A camera head on a drone tilts by a servo inside it, and this piece is the fixed point that the servo pushes against. Measured along the tilt axis from the middle of the head, the servo's spline runs from 10.8 to 13.8 mm; it is 3 mm across with 16 teeth. The side of the head, 1 mm thick, ends at 12.6 and has a 5.4 mm bore that must turn on this piece. The fixed cheek spans 13 to 21.2. It is hollow with 1.1 mm walls and split along the axis, so it closes round the piece. Its inner wall has a square opening, 6.02 mm across the split and 6.07 mm along it, drafted to 6.01 mm at its ends, and its outer wall a round one of 11.2 mm, which should be filled neatly. The torque is 18 mN m at most, and play here shakes the picture. We need 200,000 a year.

Four jobs follow one another along the axis, so I turn them into one stepped ABS moulding.

Innermost is a journal 5.2 mm across, on which the head turns with 0.1 mm all round. Its end has a toothed socket, drawn 0.02 mm tight, that presses over 2.7 mm of the spline and leaves 1.1 mm of wall.

Next comes a square shank, about 6 mm where it passes the cheek's inner wall. It stops the piece from turning: 18 N mm over 6 mm is only 3 N. The draft leaves 0.03 to 0.1 mm of play in the square, so the shank is cemented in, which suits ABS.

At the outside a slightly domed cap, 11 mm across, fills the round opening. A flange of 12.4 mm behind it is larger than the opening, so the closed cheek traps the piece. A hole down the middle keeps the shank from being a solid lump.

CAD program (CadQuery, mm):

```python
"""Drive trunnion. The cheek's round cap, drawn along z. Behind it: a flange, a square shank and the journal that the head turns on."""

import math
import cadquery as cq

WALL = 1.1
FINE_DRAFT = 0.6  # on ribs, posts and bores
SERVO_FACE = 10.8
SPLINE_D = 3
SPLINE_TEETH = 16
CHEEK_IN = 13
CHEEK_OUT = 21.2
CAP_D = 11
JOURNAL_D, SHANK_W = 5.2, 6


def tan(degrees):
    return math.tan(math.radians(degrees))


def polar(r, degrees):
    return r * math.cos(math.radians(degrees)), r * math.sin(math.radians(degrees))


def serration(less=0.0):
    """The outline of the servo's spline."""
    return [polar(SPLINE_D / 2 - less - 0.22 * (k % 2), 180 * k / SPLINE_TEETH) for k in range(2 * SPLINE_TEETH)]


def rounded_square(w, r):
    return cq.Sketch().rect(w, w).vertices().fillet(r)


driven = True  # False gives the trunnion for the head's other side, which has no spline and lets the camera's leads through

flange, tip = CHEEK_OUT - WALL - 0.25, SERVO_FACE + 0.3
root = flange - 0.5

cap = (
    cq.Workplane("XZ")
    .moveTo(0, CHEEK_OUT + 1)
    .threePointArc((2, CHEEK_OUT + 0.93), (CAP_D / 2 - 0.9, CHEEK_OUT + 0.7))
    .lineTo(CAP_D / 2 - 0.05, CHEEK_OUT + 0.2)
    .lineTo(CAP_D / 2, flange)
    .lineTo(CAP_D / 2 + 0.7, flange)
    .lineTo(CAP_D / 2 + 0.7, flange - 0.9)
    .lineTo(0, flange - 0.9)
    .close()
    .revolve(360, (0, 0), (0, 1))
)

# square shank, narrowing by its draft
length = root - (CHEEK_IN - 0.15)
narrow = length * tan(FINE_DRAFT)
shank = (
    cq.Workplane("XY", origin=(0, 0, root))
    .placeSketch(
        rounded_square(SHANK_W + 0.1, 0.6),
        rounded_square(SHANK_W + 0.1 - 2 * narrow, 0.6 - narrow).moved(cq.Location(cq.Vector(0, 0, -length))),
    )
    .loft(ruled=True)
)

journal = cq.Workplane("XY", origin=(0, 0, tip)).circle(JOURNAL_D / 2).extrude(CHEEK_IN - tip)

# rib across the back of the flange
length = root - (CHEEK_IN + WALL + 0.25)
narrow = length * tan(FINE_DRAFT)
rib = (
    cq.Workplane("XY", origin=(0, 0, root))
    .rect(1.1, CAP_D)
    .workplane(offset=-length)
    .rect(1.1 - 2 * narrow, CAP_D - 2 * narrow)
    .loft(ruled=True)
)

cap = cap.union(shank).union(journal).union(rib)
cap = cap.faces("<Z").edges().chamfer(0.3)

if driven:
    # pressed on the servo's spline
    spline = cq.Workplane("XY", origin=(0, 0, tip - 1)).polyline(serration(0.02)).close().extrude(3.9)
    bore = (
        cq.Workplane("XY", origin=(0, 0, tip + 2.9))
        .circle((SPLINE_D - 0.6) / 2)
        .extrude(CHEEK_OUT - 0.5 - (tip + 2.9), taper=FINE_DRAFT)
    )
    cap = cap.cut(spline).cut(bore)
else:
    below = cq.Workplane("XY", origin=(0, 0, tip - 1))
    bore = below.circle(SPLINE_D / 2).extrude(CHEEK_OUT - 0.5 - (tip - 1), taper=FINE_DRAFT)
    # way for the leads
    leads = below.center(2.5, 0).rect(5, 2.5).extrude(flange - 0.9 - (tip - 1), taper=FINE_DRAFT)
    cap = cap.cut(bore).cut(leads)

result = cap
```
